The battery door of a small toy swings on this pin, by hand, once per charge. Positions are along the hinge line from its middle, in mm.

- Body's two plastic eyes, 1.09 bore, at 7 to 9 on each side; they hold the pin still.
- Door's two knuckles, 1.25 bore, at 4.3 to 6.8 on each side; they turn on it.
- A stop on the door faces the pin at +10.9.
- The pin goes in last, from the minus side, where the line is free; its end may stand out to -15. The body's wall runs 1.3 from the axis.
- Pull on the door: up to 10 N.
- Indoor use, damp hands; 200,000 a year.

The eyes and knuckles call for 1.1 mm: 0.01 mm tight in the body, with a knurl to grip one eye, and 0.15 mm free in the door. Even if one section carried the whole 10 N, the shear would be 10/0.95 = 11 MPa. Bending asks more: with the whole pull on one knuckle, its middle 2.45 mm from the middle of the eye, it is at most 10 x 2.45/0.131 = 187 MPa. The knurl's rolled grooves leave about 1.05 mm, where the same sum gives 10 x 2.45/0.114 = 215 MPa. Soft 304 yields at about 205 MPa, so the wire is left hard from drawing; it then yields above 400 MPa, and strength doesn't govern. Stainless 304 wire won't rust from damp hands.

At 23 mm long, with its inner end 0.2 mm short of the stop, the pin stands about 3 mm out of the entry eye, where pliers can grip it for repair. Each end has a 0.2 mm chamfer to find the four bores in line. The wire is straightened and cut to length, and both chamfers are turned, since a pin 21 diameters long is too slender to head at both ends; the knurl is rolled afterwards.

Without that knurl, only the 0.01 mm press would hold the pin, less than moulded bores vary, so it could creep out. The knurl is straight, with twelve ridges 1.15 mm across their crests, 0.06 mm over the eye's bore, from 3.5 to 5 mm from the outer end. There, at -8.8 to -7.3, it lies within the entry eye and passes no other bore.

The model, in build123d:

```python
"""Hinge pin, along z with its middle at the origin; in place, that middle lies at -0.8 on the hinge line, and +z points to the minus side."""

from build123d import *

HINGE_PIN_D = 1.1
HINGE_PIN_L = 23
HINGE_PIN_CHAMFER = 0.2
HINGE_KNURL_D = 1.15      # across its crests
HINGE_KNURL_L = 1.5
HINGE_KNURL_START = 3.5   # from the pin's outer end; it lies within the entry eye

with BuildPart() as part:
    Cylinder(HINGE_PIN_D / 2, HINGE_PIN_L)
    chamfer(part.edges().filter_by(GeomType.CIRCLE), HINGE_PIN_CHAMFER)
    # The knurl's twelve ridges are the corners of three squares; the shallow grooves that rolling leaves between them aren't drawn
    with BuildSketch(Plane.XY.offset(HINGE_PIN_L / 2 - HINGE_KNURL_START)), PolarLocations(0, 3, angular_range=90):
        RegularPolygon(HINGE_KNURL_D / 2, 4)
    extrude(amount=-HINGE_KNURL_L)

result = part.part
```
